The electronics of a mains-powered amusement machine sit behind an opening in its back wall. Design the cover for that opening; 600 a year.

Datum: the opening's centre, x to the right as seen from inside.
- Opening 460 x 235 mm, corner radius 5.
- Two steel hooks hang it on the sill. Their tabs are 2 x 20 mm, upright, at x = ±224, 101.5 mm below centre.
- M4 nuts in the wall at x = ±215, 126.5 mm above centre.
- A cam lock, 19 mm across and 16 over its flats, at x = 0, 85.5 mm above centre, flats level.
- A mains inlet begins at x = 252. The wall ends 147 mm below centre.
- A 150 W power supply stands inside at x = 130, its top 106 mm below centre. It needs air, but no finger or coin may get in.
- An earth wire for the cover hangs in a loop inside; it ends in an M4 ring terminal.
- Operators lift the cover off by hand.

This is a flat plate with holes, so I cut it by laser from 1.2 mm DC01, deburr its edges for the hands that lift it, weld the hooks in and powder coat it. Hooks below, lock and screws above, hold it without a hinge, and it lifts away completely once its earth wire is off.

Paint insulates the cover from the wall, and a loose mains wire could make it live. So an M4 x 10 stud is welded to its inner face, at x = 5 and 2.5 mm above centre, and masked from the paint; the earth wire's terminal goes on it under a lock nut. Like the hooks, the stud is a separate piece that the model leaves out.

The plate measures 492 x 267 mm and laps the opening by 16 mm all round. That is enough for the screws to reach the wall beyond the opening, and it stops 6 mm short of the inlet. The hook slots are 2.2 x 20.2 mm, so the tabs locate themselves before welding. The screw holes are 4.5 mm. The lock's hole is 19.2 mm with flats 16.2 mm apart, which keep the barrel from turning.

For cooling there are two fields of 70 holes at x = 130, centred 67.5 mm below and above the middle. Both lie above the supply; cool air enters the lower field and warm air leaves by the upper one. Each hole is 4.5 mm, too small for a finger or a coin.

The model, in build123d:

```python
"""Service panel. The opening's centre lies at x = -25, z = 147.5; the inner face is at y = 0, and y points out of the machine."""

from build123d import *

SKIN = 1.2  # outer panels
HEAVY = 2.0  # what carries doors
M2, M2_5, M3, M4, M6 = 2, 2.5, 3, 4, 6
CLEAR = {M2: 2.4, M2_5: 2.9, M3: 3.4, M4: 4.5, M6: 6.6}
LOCK_D = 19
LOCK_FLATS = 16
TAB_W = 20
TAB_PLAY = 0.1
SERVICE_X, SERVICE_Z, SERVICE_LAP = (-255, 205), (30, 265), 16
SERVICE_SCREWS, SERVICE_LOCK = [(-240, 274), (190, 274)], (-25, 233)
HOOK_X = (-249, 199)
HOOK_Z = 46
VENT_Z, VENT_D, VENT_PITCH, VENTS = (80, 215), 4.5, 8, (14, 5)  # too small for a coin or a finger
SUPPLY_AT = (105, 225)
CUT = Mode.SUBTRACT


def front(y):
    """Sketch plane x, z; it looks to the front."""
    return Plane.XZ.offset(-y)


def rect(x0, x1, y0, y1, r=0, mode=Mode.ADD):
    """A rectangle between its edges, in the open sketch."""
    with Locations(((x0 + x1) / 2, (y0 + y1) / 2)):
        if r:
            RectangleRounded(abs(x1 - x0), abs(y1 - y0), r, mode=mode)
        else:
            Rectangle(abs(x1 - x0), abs(y1 - y0), mode=mode)


def circles(spots, d, mode=Mode.ADD):
    with Locations(*spots):
        Circle(d / 2, mode=mode)


def lock_hole(at, degrees=0, mode=Mode.ADD):
    """The seat of a 19 mm cam lock, with its two flats."""
    with BuildSketch(mode=Mode.PRIVATE) as seat:
        Circle(LOCK_D / 2 + 0.1)
        Rectangle(2 * LOCK_D, LOCK_FLATS + 0.2, mode=Mode.INTERSECT)
    add(Pos(*at) * Rot(Z=degrees) * seat.sketch, mode=mode)


with BuildPart() as panel:
    with BuildSketch(front(0)):
        rect(SERVICE_X[0] - SERVICE_LAP, SERVICE_X[1] + SERVICE_LAP, SERVICE_Z[0] - SERVICE_LAP, SERVICE_Z[1] + SERVICE_LAP, 5)
        circles(SERVICE_SCREWS, CLEAR[M4], CUT)
        lock_hole(SERVICE_LOCK, mode=CUT)
        with Locations(*[(x, HOOK_Z) for x in HOOK_X]):
            Rectangle(HEAVY + 2 * TAB_PLAY, TAB_W + 2 * TAB_PLAY, mode=CUT)
        with Locations(*[(SUPPLY_AT[0], z) for z in VENT_Z]), GridLocations(VENT_PITCH, VENT_PITCH, *VENTS):
            Circle(VENT_D / 2, mode=CUT)
    extrude(amount=-SKIN)

result = panel.part
```
